- Keeps bearings apart on the 10 mm steel spindle that carries a helicopter's two rotor blades. Two are used per blade.
- Inner place: a 2 mm gap between a rubber damper, 10 x 18 mm, and the inner ring of a 6000 ball bearing.
- Outer place: a 2 mm gap between the shaft washer of a thrust bearing, 10 x 24 mm, and the inner ring of another 6000.
- The 6000's inner ring is about 15 mm across at its face. Its seal and outer ring turn to and fro against it and must not be touched.
- Load: in the outer place the blade's whole pull, 5.5 kN, squeezes the piece. In the inner place there is little.
- One piece for both places.
- 600 a year.

The outer place sets the size. The ring may touch only the bearing's inner ring, so it must stay under 15 mm; I make it 14.5. With a 10.1 mm bore, free on the spindle, its face is 85 mm². At 5.5 kN that is 65 MPa.

Plastic would creep at that stress and let the blade move out. Free-cutting brass holds it, does not rust beside the steel, and turns quickly from bar, which counts at 600 a year.

Thickness is 2 mm, as both gaps ask. The edges have no turned chamfer, since that would cut into a narrow bearing face; tumbling takes off the burrs.

CAD program (CadQuery, mm):

```python
"""Hub spacer."""

import cadquery as cq

HUB_HALF = 25
GRIP_FROM = 27
OUTER = 14.5
INNER = 10.1

result = (
    cq.Workplane("XY")
    .circle(OUTER / 2)
    .circle(INNER / 2)
    .extrude(GRIP_FROM - HUB_HALF)
)
```
